A scroll ring in a tube chuck moves two opposite jaw slides, and each slide needs a peg that carries a track roller down into the ring's slot, 240 a year. From the ring's front face, where the roller's 15 mm shoulder seats with an M8 stud 20 mm long, the peg passes a fixed plate from 0.6 to 20.6 mm through a slot 20 mm wide and is held in the steel slide, which lies between 20.65 and 40.6 mm; a fixed roof sweeps 0.2 mm above the slide. The roller's middle is 6.1 mm behind the ring's face, and an air cylinder turns the ring with at most 1,870 N x 0.205 m = 383 N m, which puts up to 970 N radially and 1,200 N sideways on each roller.

The peg is a cantilever: the load acts 20.65 + 6.1 = 26.75 mm from the slide. Together 970 and 1,200 N make 1,540 N, so the moment is 41 N m.

A diameter of 16 mm fully backs the roller's 15 mm shoulder and leaves 2 mm each side in the plate's slot. The thread for the stud runs 22 mm deep, just past the slide's sole, so the weakest section is a 16 mm bar with an 8 mm hole: 41,200 / 377 = 109 MPa. Hardened 42CrMo4 bears that with a wide margin.

The pin is 40.1 mm long. It ends 0.5 mm below the slide's top, so the roof cannot catch it. It is pressed into the slide with 0.03 mm of interference, which calls for an exact diameter: the pin is turned and tapped, hardened, then ground centreless. Both ends have small chamfers; the front one helps it start.

CAD program (OpenSCAD, mm):

```openscad
// Short drive pin.

$fn = 96;
eps = 0.01;

PITCH = 1.25;  // M8, ISO 261 coarse
CORE = 6.8;  // M8 tap drill
PLATE_T = 20;
FACE_Z = 212;
SYNC_Z = [187, 199.4];
SYNC_T = 12;
DRIVE_PIN = 16;
TRACK_STUD = 20;
FRONT_SLIDE_T = 20;
DRIVE_PIN_L = [for (z = SYNC_Z) FACE_Z + PLATE_T + FRONT_SLIDE_T - 0.5 - SYNC_T - z];

length = DRIVE_PIN_L[1];
edge = 0.5;


module rod(d, h, c) {
    rotate_extrude()
        polygon([
            [0, 0], [d / 2 - c, 0], [d / 2, c],
            [d / 2, h - c], [d / 2 - c, h], [0, h]
        ]);
}


// Blind threads up from the bottom face, drilled two pitches deeper.
module tap(d, depth) {
    translate([0, 0, -eps]) {
        cylinder(d = d, h = depth + eps);
        cylinder(d = CORE, h = depth + 2 * PITCH + eps);
    }
}


difference() {
    rod(DRIVE_PIN, length, edge);
    tap(8, TRACK_STUD + 2);
}
```
